The motor of an air bearing spindle needs closing at its rear, where the spent bearing air also has to leave. Measure backward from the motor housing's rear face, and x, y from the shaft axis.

- The motor housing is 64 wide, from 32 above the axis to 25.6 below.
- Four M4 × 100 screws at x ±27, y −6 and 20 clamp the plate. They use 85 in the motor housing and 8 of thread beyond it.
- Winding end turns, 38 across, reach 5.5 behind the face.
- Motor leads in a 6 wide duct rise at x −5, just ahead of the face, and must not be pinched.
- An 8 mm shaft tail passes through.
- A 48 mm cap behind is held by four M3 on a 37 circle, at 45° to the vertical.
- Part of the bearings' 60 l/min of air leaves upward through an R1/8 fitting.
- The motor runs at 200 V; the motor housing is earthed.
- Spray outside; 1,500 a year.

The outlet port sets the thickness. A 1/8 pipe thread is 9.73 mm across, and in a 17.5 mm plate it keeps 3.9 mm of metal on each side at the top face. Its drilling runs on down into the bore, so air from the motor room reaches it directly.

I mill the plate from aluminium 6061-T6 and hard anodise it against the spray. The outline follows the motor housing.

Anodised all over, the plate would be insulated from the earthed motor housing, and a damaged winding could make it live. I therefore have the flat seats under the four M4 heads cut bare after anodising, so that the screws earth the plate. The cap's M3 threads are plugged during anodising and stay bare too, as a probe finds no contact on the coating. On each spindle, measure the bond from one of these threads to the motor housing before the cap goes on, then fill the sinkings over the M4 heads with neutral-cure silicone: spray standing there would corrode the bare aluminium under the stainless screws and break the bond. The cap's screws go in with thread locker, which keeps spray out of their bare threads.

A recess 41 across and 7 deep clears the end turns by 1.5 mm all round and behind. A notch 2 deep and 6 wide continues it upward at the leads, so the clamped face can't pinch them.

The M4 heads sink 10.5 mm, which leaves the 7 mm under the head that the screw length asks for. The cap's M3 holes are drilled 8.5 mm deep and stop 2 mm short of the recess. The shaft tail passes through an 18 mm bore.

The part in OpenSCAD (millimetres):

```openscad
// End plate. z = 0 is its rear face and z runs forward; the motor housing's rear face lies at z = END_T.

$fn = 96;

G18 = 9.73;  // 1/8 pipe port, parallel, for taper fittings to ISO 7-1, which go in 7.4 at most
PITCH_3 = 0.5;
CORE_3 = 2.5;
CORE_G18 = 8.8;
CLEARANCE_4 = 4.5;
EDGE = 0.3;  // broken edges
BODY = 64;
HALF = BODY / 2;
UNDER = 26;  // from the axis down to the spindle's underside at the front; this plate ends RELIEF higher
BELLY_R = 36.5;
BELLY_Y = HALF - UNDER;  // the two lower corners are rounded about this height
END_T = 17.5;
RELIEF = 0.4;
TIE_X = 27;
TIE_Y = [-6, 20];
TIE_SINK = [7.5, 10.5];  // the flat seats are cut bare after anodising, so that the screws earth the plate
END_TURN_R = 19;
END_RECESS = [41, 7];
END_BORE = 18;
OUTLET_THREAD = 8.5;
LEAD_X = -5;
LEAD_W = 6;
LEAD_RELIEF = 2;  // a notch keeps the end plate off the leads
LEAD_RELIEF_TOP = 26;
CAP_CIRCLE = 37;
CAP_THREAD = 7;  // plugged during anodising; the earth bond is measured from a bare thread
CAP_ANGLES = [45, 135, 225, 315];
eps = 0.01;

// A hole down from z = 0.
module sink(d, depth) {
    translate([0, 0, -depth]) cylinder(d = d, h = depth + eps);
}

module tapped(d, core, pitch, depth) {
    sink(d, depth);
    sink(core, depth + 3 * pitch);
}

// Turns a hole to go in from the rear face.
module rear_face() {
    mirror([0, 0, 1]) children();
}

module body_section(under) {
    intersection() {
        union() {
            translate([0, BELLY_Y]) circle(BELLY_R, $fn = 240);
            translate([-BELLY_R, BELLY_Y]) square([2 * BELLY_R, HALF]);
        }
        translate([-HALF, -under]) square([BODY, HALF + under]);
    }
}

// The plate's outline with both rims chamfered.
module body() {
    hull() {
        linear_extrude(END_T) offset(delta = -EDGE) body_section(UNDER - RELIEF);
        translate([0, 0, EDGE])
            linear_extrude(END_T - 2 * EDGE) body_section(UNDER - RELIEF);
    }
}

// The section of the leads' way, open to the bore.
module lead_notch(top) {
    reach = top - LEAD_W / 2 - END_TURN_R;
    hull()
        for (y = [-reach, reach])
            translate([LEAD_X, END_TURN_R + y]) circle(d = LEAD_W);
}

difference() {
    body();

    translate([0, 0, END_T]) {
        sink(END_BORE, END_T + eps);
        sink(END_RECESS[0], END_RECESS[1]);
    }

    translate([0, 0, END_T - LEAD_RELIEF])
        linear_extrude(LEAD_RELIEF + eps) lead_notch(LEAD_RELIEF_TOP);

    for (x = [-TIE_X, TIE_X], y = TIE_Y)
        translate([x, y, 0]) rear_face() {
            sink(CLEARANCE_4, END_T + eps);
            sink(TIE_SINK[0], TIE_SINK[1]);
        }

    for (a = CAP_ANGLES)
        rotate([0, 0, a]) translate([CAP_CIRCLE / 2, 0, 0])
            rear_face() tapped(3, CORE_3, PITCH_3, CAP_THREAD);

    translate([0, HALF, END_T / 2]) rotate([-90, 0, 0]) {
        sink(G18, OUTLET_THREAD);
        sink(CORE_G18, HALF);
    }
}
```
